Please design the double-acting piston for a small air gripper, 2,000 a year. It runs in a greased 25 mm hard-anodised aluminium bore on filtered air up to 0.6 MPa, at 100 cycles a minute.

Measured from the gripper's rear face, it stops on a flat cap at 7.2 mm and, after a 4.5 mm stroke, on a flat wall at 21.9 mm. At either stop, air must still be able to spread behind it. The front air drilling begins at 20.25 mm, and the seal must never reach it.

It drives a 7.95 mm steel stem that comes through the wall. With the piston back, the stem's end is at 14.4 mm and has an M3 thread. The joint carries 264 N in tension and must not leak.

The piston also carries a split rubber magnet ring, 24.5 mm outside, 19.5 mm inside and 2.3 mm thick, for switches outside the bore.

The two stops and the stroke leave 10.2 mm of length. I spend 1 mm at each end on a 12 mm boss, so the piston stops on the bosses and air fills the gap around them. The remaining 8.2 mm holds two grooves with lands of about 1 mm.

The seal groove is in front, 2.65 mm wide on a 21.6 mm root. A 21.5 × 2 O-ring is squeezed from 2 to 1.7 mm there. At full stroke the groove ends at 19.9 mm, 0.35 mm short of the drilling. The magnet sits behind.

A socket 3 mm deep centres the stem, and an M3 bolt from the rear clamps it. The head sinks into a 3.5 mm counterbore, clear of the cap. A small O-ring under the stem's end closes the leak path along the bolt.

It is turned from 6061-T6, with outside, grooves and socket in one chucking so that they run true, then hard anodised.

The part in CadQuery (millimetres):

```python
"""Piston. With a stop boss on each face, which leaves the air a way behind it."""

import cadquery as cq

edge_break = 0.3
spigot_depth = 1.5
bore_d, rod_d = 25, 8
ring_t = 1.2
cap_z, cap_t = spigot_depth + ring_t, 4.5
cap_front = cap_z + cap_t
piston_boss_d, piston_boss_h, piston_t, piston_play = 12, 1, 8.2, 0.1
piston_rear = cap_front + piston_boss_h
piston_front = piston_rear + piston_t
piston_end = piston_front + piston_boss_h
land = 1
piston_groove = (21.6, 2.65)
bolt_groove = (5.6, 0.8)
magnet_bore = 19.5
magnet_groove_w = 2.5
magnet_groove_z = piston_rear + land
piston_groove_z = piston_front - land - piston_groove[1]
bolt_hole_d = 3.4
bolt_bore_d = 6
bolt_bore_depth = 3.5
socket_depth = 3
stem_z = piston_end - socket_depth


def turned(*outline):
    """A round piece, from the (radius, Z) corners of its half section."""
    return cq.Workplane("XZ").polyline(outline).close().revolve(360, (0, 0), (0, 1))


r, boss, c = (bore_d - piston_play) / 2, piston_boss_d / 2, edge_break
bolt_z, gasket_z = cap_front + bolt_bore_depth, stem_z - bolt_groove[1]
piston = turned(
    (bolt_bore_d / 2 + c, cap_front), (boss - c, cap_front), (boss, cap_front + c), (boss, piston_rear),
    (r - c, piston_rear), (r, piston_rear + c), (r, piston_front - c), (r - c, piston_front),
    (boss, piston_front), (boss, piston_end - c), (boss - c, piston_end),
    (rod_d / 2 + c, piston_end), (rod_d / 2, piston_end - c), (rod_d / 2, stem_z),
    (bolt_groove[0] / 2, stem_z), (bolt_groove[0] / 2, gasket_z), (bolt_hole_d / 2, gasket_z),
    (bolt_hole_d / 2, bolt_z), (bolt_bore_d / 2, bolt_z), (bolt_bore_d / 2, cap_front + c))

# Grooves for seal and magnet
for z, (root, width) in ((piston_groove_z, piston_groove), (magnet_groove_z, (magnet_bore, magnet_groove_w))):
    piston = piston.cut(cq.Workplane("XY", origin=(0, 0, z)).circle(bore_d / 2).circle(root / 2).extrude(width))

result = piston
```
